- The fixed front window of a balance's draft shield. Users read menisci and watch powder through it.
- It stands in a slot in the plastic base, 18 mm deep, which will be moulded to suit its thickness, and it has no other support.
- Sliding side doors run behind it, one at each edge, and when shut stop 0.8 mm short of its inner face; the doors' own inner faces are 195 mm apart.
- A sliding top door passes 285.6 mm above the slot's floor.
- Clear plastic strips are stuck along both upright edges.
- Load: 10 N at the top edge when someone wipes it; there it may give 3 mm at most.
- Wiped with water and 70% ethanol, thousands of times. It mustn't hold a static charge that pulls at light powders.
- 3,000 a year.

Stiffness and wiping both choose glass. The pane stands 266 mm free above the slot. At 3 mm thick, 10 N at the top moves it 10 × 266³ / (3 × 70,000 × 437) = 2.1 mm. Acrylic of the same size is over twenty times softer, scratches, and charges when rubbed.

The stress at the slot is 10 × 266 / 291 = 9 MPa, well below the 45 MPa or so that annealed float glass stands for a short load. It needs no tempering.

The outline is a plain rectangle, 194 x 284.1 mm, cut from soda-lime float with polished edges. Each upright edge ends 0.5 mm inside the line of the side door's inner face, and the shut door stops 0.8 mm behind the glass. As 10 N moves the top 2.1 mm, a wipe from outside closes that gap at about 4 N; the plastic strips then lean on the doors' front edges, and the glass itself, inside the doors' line, touches neither. The top edge stays 1.5 mm under the top door. There are no holes or notches where a crack could start; the base holds it by glue alone.

The model, in build123d:

```python
"""Front pane, drawn lying flat: x runs along its width, y up from the slot's floor, z from its inner face to its outer."""

from math import radians, tan
from build123d import *

CUT = Mode.SUBTRACT
LEDGE_Z = 61.9
GLASS = 3
FRONT_Y = -85.5
FRONT_W = 194
DOOR_REAR = 79
DOOR_Z = 84.8
GLASS_TOP = 346
TOP_W = 195
DOOR_FRONT, DOOR_TOP = FRONT_Y + GLASS + 0.8, 344.5  # a shut side pane stands clear of the corner strip


def block(x0, x1, y0, y1, z0, z1, mode=Mode.ADD):
    with Locations(((x0 + x1) / 2, (y0 + y1) / 2, (z0 + z1) / 2)):
        Box(abs(x1 - x0), abs(y1 - y0), abs(z1 - z0), mode=mode)


def posts(places, d, z0, z1, draft=0, mode=Mode.ADD):
    """Round bosses or holes, d across at z1 and widening toward z0."""
    for x, y, *_ in places:
        axis, length = Plane((x, y, z0), z_dir=(0, 0, z1 - z0)), abs(z1 - z0)
        add(Solid.make_cone(d / 2 + length * tan(radians(draft)), d / 2, length, axis) if draft else Solid.make_cylinder(d / 2, length, axis), mode=mode)


PANES = {"front": (FRONT_W, GLASS_TOP - LEDGE_Z), "side": (DOOR_REAR - DOOR_FRONT, DOOR_TOP - DOOR_Z), "top": (TOP_W, DOOR_REAR - FRONT_Y)}
name = "front"
holes = ()

with BuildPart() as glass:
    block(0, PANES[name][0], 0, PANES[name][1], 0, GLASS)
    for x, y, d in holes:
        posts([(x, y)], d, 0, GLASS, mode=CUT)

result = glass.part
```
